Design the fixed ring that holds a plain-bearing liner at each side of a robot's shoulder joint. Datum: the housing's side face.

- Housing: 100 mm across its round top, bore 68 mm, six M4 threads on a 90 mm circle.
- Liner: a PTFE sleeve 55 mm outside, reaching 4 mm into the housing, with a flange 74 mm across and 1.5 mm thick. The flange's sliding face lies 4.5 mm above the datum.
- An output disc 80 mm across turns above it, its underside 4.65 mm from the datum. Nothing but the liner may touch it.
- Load: up to 400 N across the axis when the motor stalls.
- Water spray, no lubricant; the bearing's play must not change with moisture.
- 10 a year.

The liner is soft and thin, so the ring must give it a stiff, round seat that water doesn't swell. Aluminium 6061, turned and hard anodised, does that. Ten a year suit bar stock on a lathe.

A pilot of 67.96 mm reaches 4 mm into the 68 mm bore and centres the ring, so the screws needn't. Its bore is 55 mm for the liner's sleeve, which leaves a wall of 6.5 mm. The load is spread over 52 mm of shaft and about 8 mm of sleeve, near 1 MPa.

The plate above the housing is 4 mm thick. A recess 74.6 mm across and 1 mm deep takes the liner's flange, whose last 0.5 mm stands proud as the sliding face. The disc thus clears the ring's metal by 0.65 mm.

Six 4.5 mm holes sit on the 90 mm circle. M4 cap heads there stay 1.5 mm outside the turning disc.

CAD program (build123d, mm):

```python
"""Ring 30."""

import math
from dataclasses import dataclass
from build123d import *

BEARING_D = 19


@dataclass(frozen=True)
class JointSize:
    """A worm joint. Its axis is Z, the worm lies along X below it, and the motor sits on +X."""
    name: str
    bore: float
    radius: float
    width: float
    foot: float
    centres: float
    teeth: int
    shaft: float
    disc: float
    bolt_circle: float
    bolts: int
    bolt_start: float
    ring_height: float
    foot_holes: tuple
    side_hole: tuple
    cavity: float
    hub: float
    spigot: float
    thrust: float
    shoulder: float
    nut_pocket: float
    target: float
    face: float
    pin_angle: float
    pin_length: int
    pressure_angle: float
    root_gap: float
    tooth_reach: float
    radial: float


J30 = JointSize("30", 30, 50, 45, 60, 40, 50, 10, 80, 42.5, 4, 45, 12.5, (55, 20), (34, -53), 68, 59, 52, 24, 21, 4.2, -75, 18, 112.5, 45, 15, 1.8, 8.1, BEARING_D)
RING_T = 4
RING_PILOT = 4
RING_EDGE = 5
RING_LINER_T = 1.5
RING_LINER_PROUD = 0.5
RING_LINER_EDGE = 3
COARSE = {3: 0.5, 4: 0.7, 5: 0.8, 6: 1.0, 8: 1.25, 12: 1.75}
UP, DOWN = (0, 0, 1), (0, 0, -1)


@dataclass(frozen=True)
class Drilled:
    """A drilled hole. thread: the depth that is tapped; seat: a counterbore's diameter and depth; sink: a countersink's diameter."""
    at: tuple
    along: tuple
    d: float
    depth: float
    through: bool = False
    thread: float = 0
    fine: float = 0
    seat: tuple = ()
    sink: float = 0

    @property
    def pitch(self):
        return self.fine or COARSE[self.d]

    @property
    def drill(self):
        return math.floor((self.d - self.pitch) * 20 + 0.5) / 20 if self.thread else self.d


def at(origin, z=UP, x=None):
    return Plane(origin=origin, z_dir=z, x_dir=x).location


def polar(r, angle):
    return r * math.cos(math.radians(angle)), r * math.sin(math.radians(angle))


def circle_of(d, count, start=0):
    return [polar(d / 2, start + 360 * k / count) for k in range(count)]


def outline(points, radius=0):
    """A face through the points, with its corners rounded: one radius for all, or one for each."""
    face = Face(Wire.make_polygon([(x, y, 0) for x, y in points]))
    for point, r in zip(points, radius if isinstance(radius, list) else [radius] * len(points)):
        if r:
            face = face.fillet_2d(r, [face.vertices().sort_by_distance((*point, 0))[0]])
    return face if face.normal_at().Z > 0 else -face


def spin(outer, inner=(), mode=Mode.ADD, place=Location()):
    """Revolves a turned section about Z; outer and inner are (radius, z) from the lower end up."""
    inner = list(inner) or [(0, outer[0][1]), (0, outer[-1][1])]
    points = list(dict.fromkeys([*outer, *inner[::-1]]))
    add(place * Solid.revolve(Plane.XZ * outline(points), 360, Axis.Z), mode=mode)


def drill(holes):
    for h in holes:
        r = h.drill / 2
        mouth = [(h.d / 2, 0)]
        if h.seat:
            mouth = [(h.seat[0] / 2, 0), (h.seat[0] / 2, h.seat[1]), (h.d / 2, h.seat[1])]
        if h.sink:
            mouth = [(h.sink / 2, 0), (h.d / 2, (h.sink - h.d) / 2)]
        if h.through:
            floor = [(h.d / 2, h.depth)]
        else:
            floor = [(h.d / 2, h.thread), (r, h.thread)] * bool(h.thread) + [(r, h.depth), (0, h.depth + 0.6 * r)]
        spin(mouth + floor, mode=Mode.SUBTRACT, place=at(h.at, h.along))


def bar_section(d, low, high, edge=0.5):
    return [(d / 2 - edge, low), (d / 2, low + edge), (d / 2, high - edge), (d / 2 - edge, high)]


def bore_section(d, low, high, edge=0.5):
    return [(d / 2 + edge, low), (d / 2, low + edge), (d / 2, high - edge), (d / 2 + edge, high)]


def ring_spots(j):
    return circle_of(2 * (j.radius - RING_EDGE), 6, 30)


def ring_section(j, thick=RING_T, pilot=RING_PILOT):
    rim, recess, floor = j.radius - 0.3, j.disc / 2 - RING_LINER_EDGE + 0.3, thick + RING_LINER_PROUD - RING_LINER_T
    outer = [*bar_section(j.cavity - 0.04, -pilot, 0)[:2], (j.cavity / 2 - 0.02, 0), (rim, 0), (rim, thick - 1), (rim - 1, thick)]
    return outer, [*bore_section(j.spigot + 2 * RING_LINER_T, -pilot, floor, 0.3), (recess, floor), (recess, thick)]


def ring_holes(j, thick=RING_T):
    return [Drilled((x, y, thick), DOWN, 4.5, thick, through=True) for x, y in ring_spots(j)]


section = ring_section(J30)
holes = ring_holes(J30)

with BuildPart() as piece:
    spin(*section)
    drill(holes)

result = piece.part
```
